- Holds the two cable sockets at the back of a robot's base, and closes the opening behind them.
- Datum: centre of the opening, which is 216 mm wide and 90 mm high.
- Base: four M8 threads on 250 × 110 mm. Its flat face gives 148 mm to each side and 70 mm up; the base's foot lies 71 mm below, with a 3 mm fillet.
- Two equal sockets, centred 54 mm left and right. Each has a body of 78 × 46 mm that passes through, a flange of 92 × 76 mm, and four M5 screws on 70 × 62 mm, which grip below a 4 mm flange.
- Plugs are pushed in and pulled out by hand; the area is dusty.
- 1,500 a year.

This is a flat lid with two windows, so it is laser-cut from S235 sheet, tapped, tumbled to break the edges, and painted.

Thickness follows from the M5 screws. Nuts behind the plate could not be reached once it is on the base, so the threads are in the plate itself: 5 mm gives six turns. It also keeps the plate stiff when a heavy plug is pushed home.

The windows are 80 × 48 mm, 1 mm clear of each socket body all round, and their edges are covered by the flanges. The screws' ends come out over the base's opening, so they touch nothing.

At 276 × 136 mm the plate overlaps the opening by 30 mm at the sides and 23 mm above and below, enough to seat outside it and still stay on the flat face. The M8 holes are 9 mm.

CAD program (OpenSCAD, mm):

```openscad
// Socket plate.

$fn = 96;

CLEAR = 9;  // M8
TAP = 5;    // M5

SOCKET_PLATE_BOLTS = grid(250, 110);
SOCKET_SPOTS = [-54, 54];
SOCKET_BOLTS = grid(70, 62);

thickness = 5;
shape = [276, 136, 8];  // length, width, corner radius
window = [80, 48, 3];

function grid(length, width) =
    [for (a = [-1, 1], b = [-1, 1]) [a * length / 2, b * width / 2]];

module oblong(length, width, r) {
    offset(r = r)
        square([length - 2 * r, width - 2 * r], center = true);
}

module holes(d, points) {
    for (point = points)
        translate(point)
            circle(d = d);
}

linear_extrude(height = thickness)
    difference() {
        oblong(shape[0], shape[1], shape[2]);

        holes(CLEAR, SOCKET_PLATE_BOLTS);

        for (x = SOCKET_SPOTS)
            translate([x, 0]) {
                oblong(window[0], window[1], window[2]);
                holes(TAP, SOCKET_BOLTS);
            }
    }
```
